A robot's battery slides in sideways between two cross walls, which also hold the chassis's side plates apart. Design the wall.

Measure x from the chassis's middle and z from the side plates' lower edge.

- The side plates' inner faces are at x = ±122. Two M4 screws through each, at z = 40 and 110, reach 10 mm into the wall.
- The battery is 128 mm high and stands on the floor at z = 0. Its side is 8 mm from the screws' line and must not rub.
- A top plate lies at z = 156.
- A 3 mm lead crosses the wall at x = 18, z = 131.5, above the battery.
- In a shock the 8.2 kg battery pushes on the wall with 240 N.
- Mass matters, as people lift the robot.
- 400 are needed a year. It works outdoors, under a shell that is open below.

An open frame does this job, since the battery only needs its edges stopped. I laser-cut it from 8 mm 6061-T6, 244 × 156 mm. Centred on the screws' line, 8 mm leaves a 4 mm gap to the battery and 2 mm of metal on each side of an M4 thread.

A 196 × 110 mm window with 15 mm corners takes the mass from about 0.82 to 0.36 kg. Its upper edge is at z = 135, so the lead at 131.5 passes through.

The lower bar is 25 mm high and gets the battery's push. Taken as a beam over the window's width with the whole 240 N spread on it, it sees 240 × 196 / 8 = 5.9 N m. Divided by 267 mm³, that is 22 MPa.

The four edge threads are 12 mm deep and cut in a jig. Both walls are the same piece, and anodising protects them.

CAD program (build123d, mm):

```python
"""Bulkhead. Here z is measured from the ground: the side plates' lower edge, z = 0 in the brief, lies at z = 125."""

from functools import cache
from build123d import *

X, Y, Z = Vector(1, 0, 0), Vector(0, 1, 0), Vector(0, 0, 1)
SIDES = (1, -1)
PITCH = {2.5: 0.45, 3: 0.5, 4: 0.7, 5: 0.8, 6: 1, 8: 1.25}  # ISO 261 coarse
TAP_DRILL = {2.5: 2.05, 3: 2.5, 4: 3.3, 5: 4.2, 6: 5, 8: 6.8}


def both(half):
    """A closed outline from its right half."""
    return [*half, *[(-a, b) for a, b in reversed(half) if a]]


FRAME_X = 132
FRAME_Z = (125, 281)
PLATE_T = 10
INNER_X = FRAME_X - PLATE_T
BULKHEAD_T = 8
BULKHEAD_SCREWS_Z = (165, 235)


def pose(at, z=Z, x=None):
    """The place at a point whose own z points along z."""
    return Location(Plane(origin=at, z_dir=z, x_dir=x))


def block(xs, ys, zs, mode=Mode.ADD):
    with Locations((min(xs), min(ys), min(zs))):
        Box(abs(xs[1] - xs[0]), abs(ys[1] - ys[0]), abs(zs[1] - zs[0]), align=Align.MIN, mode=mode)


def prism(plane, outline, start, end, radius=0, mode=Mode.ADD):
    """An outline on a plane, from start to end along its normal."""
    with BuildSketch(plane.offset(start)) as sketch:
        Polygon(*outline, align=None)
        if radius:
            fillet(sketch.vertices(), radius)
    extrude(sketch.sketch, amount=end - start, dir=plane.z_dir, mode=mode)


def drilled(profile, points, along):
    """A hole of this (radius, depth) outline at each point."""
    cutter = Solid.revolve(Face(Wire.make_polygon([(r, 0, z) for r, z in [(0, 0), *profile, (0, profile[-1][1])][:len(profile) + 1 + bool(profile[-1][0])]])), 360, Axis.Z)
    add([pose(at, along) * cutter for at in points], mode=Mode.SUBTRACT)


def tapped(d, depth, points, along=-Z):
    """Blind threads, drilled three pitches deeper."""
    r, floor = TAP_DRILL[d] / 2, depth + 3 * PITCH[d]
    drilled([(d / 2, 0), (d / 2, depth), (r, depth), (r, floor), (0, floor + 0.6 * r)], points, along)


FRONT_VIEW = Plane(origin=(0, 0, 0), x_dir=X, z_dir=-Y)  # u = x, v = z; offsets run to the rear


@cache
def make_bulkhead():
    with BuildPart() as part:
        block((-INNER_X, INNER_X), (-BULKHEAD_T / 2, BULKHEAD_T / 2), FRAME_Z)
        prism(FRONT_VIEW, both([(98, 150), (98, 260)]), -PLATE_T, PLATE_T, 15, Mode.SUBTRACT)
        for s in SIDES:
            tapped(4, 12, [(s * INNER_X, 0, z) for z in BULKHEAD_SCREWS_Z], -s * X)
    return part.part


result = make_bulkhead()
```
